A lifting carriage has an upright plate with a horizontal shelf on top, and the shelf carries a turning robot head. One gusset on each side ties shelf to plate. Both sides should use one part, so that makes 400 a year.

Measure forward and back from the head's turning axis, and down from the shelf's underside.
- Plate: its side face runs from 50 to 76 mm behind the axis. It has M5 threads 57 mm behind, at 21, 86 and 151 mm down.
- Shelf: M4 screws come down 35 mm in front of the axis and 30 mm behind it, 4 mm outside the plate's side. The shelf ends 8 mm outside it.
- A cable tray is screwed on through the left gusset with M4, 30 mm each side of the axis, 112 mm down.
- A cable comb hangs on the right one by two M4 screws, 1.5 mm in front and 21.5 mm behind, 178 mm down.
- Everything must pass a ring of 105 mm radius.

Running into the lift's buffers loads each gusset with up to 1.9 kN, vertically at the axis.

The load acts 57 mm in front of the plate's screws: 1.9 kN x 57 mm = 108 N m. The outer screws are 130 mm apart, so the couple puts 0.83 kN on each, and a third of the vertical load adds 0.63 kN. Together that is about 1.0 kN a screw. In 8 mm of aluminium the bearing pressure under an M5 is 26 MPa, which is low.

It is a flat 8 mm plate of 6061, milled. This thickness fills the shelf's overhang and leaves 2 mm each side of the M4 threads in its top edge. The plate is 124 mm deep at the top, where the shelf rests, and tapers downward. A window with 11 mm corners takes weight out of the middle. Below it a solid band holds the tray's screws, and a tail carries the comb's threads. Every hole in the face goes straight through, so the same part serves left and right.

The part in FreeCAD (millimetres):

```python
"""Gusset, lying on its face: x runs back from the turning axis, y runs up, and the shelf's underside is at y = 166."""

import FreeCAD as App
import Part
from FreeCAD import Vector

OVERTRAVEL = 2  # from the ends of the lift's work to its stops
PITCH = {2: 0.4, 2.5: 0.45, 3: 0.5, 4: 0.7, 5: 0.8, 6: 1, 8: 1.25}
CLEAR = {2: 2.4, 2.5: 2.9, 3: 3.4, 4: 4.5, 5: 5.5, 6: 6.6}
FOOT_T = 20
COMB_SCREWS = 11.5
COMB_Y = 10
CARRIAGE_COMB_Z = 218
BUFFER = (15, 20, 4)
PLATE_Z = (FOOT_T + BUFFER[1] + OVERTRAVEL, 396)
GUSSET_T, GUSSET_Z = 8, 230
GUSSET_OUTLINE = [(74, 0), (74, 166), (-50, 166), (-50, 140), (-26, -20), (36, -20)]
GUSSET_SIDE, GUSSET_TOP = [(57, z) for z in (15, 80, 145)], (-35, 30)
TRAY_Z = 270
TRAY_SCREWS = [(y, TRAY_Z + 14) for y in (-30, 30)]
UP = Vector(0, 0, 1)
BACK = Vector(0, 1, 0)


def moved(spots, to):
    return [(x + to[0], y + to[1]) for x, y in spots]


def on(z, spots, out=UP):
    """Mouths of holes in a level face; each mouth's direction points out of the metal."""
    return facing(out, [(x, y, z) for x, y in spots])


def facing(out, points):
    return [(Vector(*p), out) for p in points]


def drill(part, mouths, d, depth):
    for point, out in mouths:
        part = part.cut(Part.makeCylinder(d / 2, depth + 0.3, point + out * 0.3, out * -1))
    return part


def tap(part, mouths, m, depth):
    """A blind thread, its core hole two pitches deeper."""
    part = drill(part, mouths, m, depth)
    return drill(part, mouths, round(m - PITCH[m], 1), depth + 2 * PITCH[m])


def layer(corners, z0, z1):
    points = [Vector(x, y, z0) for x, y in corners]
    return Part.Face(Part.makePolygon(points + points[:1])).extrude(UP * (z1 - z0))


GUSSET_H = PLATE_Z[1] - GUSSET_Z
GUSSET_COMB = [(COMB_Y + y, CARRIAGE_COMB_Z - GUSSET_Z) for y in (-COMB_SCREWS, COMB_SCREWS)]

window = layer([(38, 62), (38, 140), (-28, 140), (-11, 62)], 0, GUSSET_T)
upright = [e for e in window.Edges if abs(e.CenterOfMass.z - GUSSET_T / 2) < 1e-6]
window = window.makeFillet(11, upright)

p = layer(GUSSET_OUTLINE, 0, GUSSET_T).cut(window)
p = drill(p, on(GUSSET_T, GUSSET_SIDE), CLEAR[5], GUSSET_T)
p = drill(p, on(GUSSET_T, GUSSET_COMB), 4, GUSSET_T)
p = drill(p, on(GUSSET_T, moved(TRAY_SCREWS, (0, -GUSSET_Z))), CLEAR[4], GUSSET_T)
p = tap(p, facing(BACK, [(y, GUSSET_H, GUSSET_T / 2) for y in GUSSET_TOP]), 4, 10)

result = p.removeSplitter()
Part.show(result)
```
